- Couples the two wheel arms of a robot, so that the wheels resist sideways tipping yet can still move separately.
- Datum: midpoint between the arms, on the beam's own centre line.
- Bolts up against two arm ends, each 20 mm wide, centred at x ±150 mm, with M5 threads at y ±7 mm.
- Both arms pivot on a shaft 31 mm behind this line and level with the beam's mid-thickness. The wheels' axles lie 72 mm behind the shaft.
- One arm may stand 11° down while the other is 10° up.
- Wanted: at least 7 N at the wheels per millimetre of height difference.
- It must also hold the arms at their spacing along the shaft.
- Open underside of the robot, where hands take hold to lift it; indoors; 500 a year.

What is wanted is a torsion spring that bolts flat to both arms, and a plain strip does this without brackets. I cut it by laser from hardened and tempered spring strip: 320 × 26 × 2.5 mm.

Between the arms 280 mm is free to twist. Torsion gives about 6.9 N/mm at the wheels. The ends also rise and fall, because they lie 31 mm ahead of the shaft, and that bending adds 0.7 N/mm. At the full difference of 21° the shear stress is 79,000 MPa × 0.367 × 2.5 / 280 = 260 MPa. Bending adds about 230 MPa, so the equivalent stress is about 500 MPa. Mild steel would take a set, while spring steel has ample reserve. The four holes are 5.5 mm, clear for M5, and the corners are rounded by 3 mm.

Left sharp from the laser, the long edges could cut a hand that lifts the robot. So all outer edges, above and below, are broken by 0.3 mm, with a carbide chamfer cutter because the strip is already hard.

The model, in CadQuery:

```python
"""Twist beam. Ties the front ends of the wheel arms together, level with their shaft. It twists when one wheel rises alone, and holds the arms at their spacing.
y = 0 is the wheels' axle line, 103 mm behind the beam's centre line, and z = 0 is the beam's underside."""

import cadquery as cq

SIDES = (1, -1)  # the robot's left, then its right
CLEAR = {3: 3.4, 4: 4.5, 5: 5.5, 6: 6.6}  # clearance holes
CARRIER_X = 150
CARRIER_W = 20
CARRIER_NOSE = -116
TWIST_W, TWIST_T, TWIST_PITCH = 26, 2.5, 14  # 7.6 N/mm between the two wheels: they bear the robot against a push from the side
TWIST_Y = CARRIER_NOSE + TWIST_W / 2
EDGE_BREAK = 0.3  # on all outer edges, where a hand lifts the robot
TWIST_HOLES = [(0, s * TWIST_PITCH / 2) for s in SIDES]
TWIST_SCREWS = [(s * CARRIER_X, TWIST_Y + y) for s in SIDES for _, y in TWIST_HOLES]

beam = (
    cq.Workplane("XY")
    .center(0, TWIST_Y)
    .rect(2 * CARRIER_X + CARRIER_W, TWIST_W)
    .extrude(TWIST_T)
    .edges("|Z")
    .fillet(3)
    .faces("<Z or >Z")
    .edges()
    .chamfer(EDGE_BREAK)
    .faces(">Z")
    .workplane(origin=(0, 0, 0))
    .pushPoints(TWIST_SCREWS)
    .hole(CLEAR[5])
)

result = beam
```
